The robot's curved door turns 95° about a vertical axis, driven through a toothed part under its foot: yours. Datum: that axis; angles from the front with the door shut; z = 0 is the underside of the door's flange.

- Flange: radius 184 to 201.5, ±49°, rising 0.6 mm outward.
- Four M3 screws pass through at radius 190, ±14° and ±42°, into roller pins with 9 mm washers below.
- Pinion: module 1, 20 teeth, centre at radius 170, −48°, from z = −8.5 to 0.5. Opening brings the part's +47° to it.
- A 6 × 3 magnet at radius 170, 60°; sensors look up from z = −9.
- A 6 mm lock bolt rises at radius 172, 75°.

Loads: 22 N at the teeth; 20 N m on the locked door; a 200 N push on the door sends 122 N inward through the screws. The air can be warm and damp. It should run quietly and without grease. 3,000 a year.

Damp air rules out polyamide, which would swell and spoil the mesh. Moulded acetal keeps its size and runs dry against the pinion.

The pinion's centre at 170 mm plus its 10 mm pitch radius gives an internal gear of 180 mm pitch radius, or 360 teeth in full, so 18:1. Only a 131° sector is needed, with 130 teeth. It runs from −52.5°, just before the pinion's first contact, to 78.5°, to carry magnet and lock. Both ends fall in a tooth gap, so every tooth is whole. The teeth are 8 mm wide along the axis, with 0.2 mm of backlash.

A 3 mm flange takes the roller screws, and its top rises with the door's flange to seat fully. The magnet is pressed into a cup, 4.5 mm clear of the sensors. The bolt's eye is 7.5 mm wide; 20 N m puts 116 N on it.

I estimate that the rack yields from 250 N on the door, a margin of only 1.25, so that needs a test.

The part in build123d (millimetres):

```python
"""Door rack. A sector of an internal gear, with a flange for the door, a cup for the magnet and an eye for the lock's bolt."""

import math
from build123d import *

WALL = 3  # moulded shells
FLOOR_T = 9.53  # 3/8 inch
DECK = 3.04  # 11 gauge
CLEAR = {3: 3.4, 4: 4.5, 5: 5.5, 6: 6.6}  # ISO 273 medium
CASTER_H, PILLAR_L, SPACER_L, POST_L = 95, 104.3, 36, 315
FLOOR_TOP = CASTER_H + FLOOR_T
BASE_DECK_Z = FLOOR_TOP + PILLAR_L
BASE_DECK_TOP = BASE_DECK_Z + DECK
UPPER_DECK_Z = BASE_DECK_TOP + SPACER_L
UPPER_DECK_TOP = UPPER_DECK_Z + DECK
SHELF_Z = UPPER_DECK_TOP + POST_L
DOOR_R = 201.5
DOOR_HALF = 49
DOOR_FLANGE_R = 184
FLANGE_FALL = 0.6
MODULE = 1
RACK_TEETH = 360
BACKLASH = 0.2
RACK_H, RACK_RIM_R, RACK_OUT_R, RACK_SPAN = 8, 184, 196, (-52.5, 78.5)
ROLLER_R, ROLLER_ANGLES = 190, (-42, -14, 14, 42)
MAGNET_ANGLE, MAGNET_R, MAGNET, MAGNET_TAB, MAGNET_PRESS = 60, 170, (6, 3), 2.5, 0.1
LOCK_ANGLE = 75
LOCK_R = 172
BOLT_D = 6
BOLT_PLAY = 1.5


def tan(degrees):
    return math.tan(math.radians(degrees))


def around(radius, degrees):
    """x and y on a circle, from the front toward +x."""
    return radius * math.sin(math.radians(degrees)), -radius * math.cos(math.radians(degrees))


ROLLERS = [around(ROLLER_R, a) for a in ROLLER_ANGLES]
HANGING = (Align.CENTER, Align.CENTER, Align.MAX)


def circles(diameter, places, mode=Mode.ADD):
    """Circles in the sketch in hand."""
    with Locations([tuple(p)[:2] for p in places]):
        Circle(diameter / 2, mode=mode)


def holes(diameter, places):
    circles(diameter, places, Mode.SUBTRACT)


LOCK_AT = Pos(*around(LOCK_R, LOCK_ANGLE), SHELF_Z)


def sector(inner, outer, span):
    with BuildSketch() as sketch:
        with BuildLine():
            arcs = [ThreePointArc([around(r, a) for a in (span[0], sum(span) / 2, span[1])]) for r in (inner, outer)]
            for end in (0, 1):
                Line(arcs[0] @ end, arcs[1] @ end)
        make_face()
    return sketch.sketch


pitch, step = MODULE * RACK_TEETH / 2, 360 / RACK_TEETH
gap = [(pitch + depth, side * math.degrees((math.pi * MODULE / 4 + BACKLASH / 2 - depth * tan(20)) / pitch))
       for depth, side in ((-MODULE, -1), (1.25 * MODULE, -1), (1.25 * MODULE, 1), (-MODULE, 1))]
first, last = RACK_SPAN
teeth = [around(r, first + (k + 0.5) * step + a) for k in range(round((last - first) / step)) for r, a in gap]
roots = [around(pitch + 1.25 * MODULE, a) for a in RACK_SPAN]  # it ends in a gap on both sides, so that every tooth is whole
with BuildPart() as rack:
    with BuildSketch():
        with BuildLine():
            rim = ThreePointArc([around(RACK_RIM_R, a) for a in (last, 0, first)])
            Polyline(rim @ 1, roots[0], *teeth[2:-2], roots[1], rim @ 0)
        make_face()
    extrude(amount=RACK_H, dir=(0, 0, -1))
    with BuildSketch():
        add(sector(RACK_RIM_R - 1, RACK_OUT_R, RACK_SPAN))
        add(sector(MAGNET_R - 5, RACK_RIM_R, (MAGNET_ANGLE - MAGNET_TAB, MAGNET_ANGLE + MAGNET_TAB)))
        add(sector(LOCK_R - 9, RACK_RIM_R, (2 * LOCK_ANGLE - last, last)))
        holes(BOLT_D + BOLT_PLAY, [LOCK_AT.position])
    extrude(amount=WALL, dir=(0, 0, -1))
    with BuildSketch(Plane.XZ.rotated((0, 0, -90 - DOOR_HALF))):  # a seat that follows the draft of the door's flange
        rise = FLANGE_FALL * (RACK_OUT_R - DOOR_FLANGE_R) / (DOOR_R - DOOR_FLANGE_R)
        Polygon((DOOR_FLANGE_R, 0), (RACK_OUT_R, 0), (RACK_OUT_R, rise), align=None)
    revolve(axis=Axis.Z, revolution_arc=2 * DOOR_HALF)
    with Locations(ROLLERS):
        Hole(CLEAR[3] / 2)
    with Locations(around(MAGNET_R, MAGNET_ANGLE)):
        Cylinder(MAGNET[0] / 2 + 1.8, MAGNET[1] + 1.5, align=HANGING)
        Cylinder((MAGNET[0] - MAGNET_PRESS) / 2, MAGNET[1], align=HANGING, mode=Mode.SUBTRACT)

result = rack.part
```
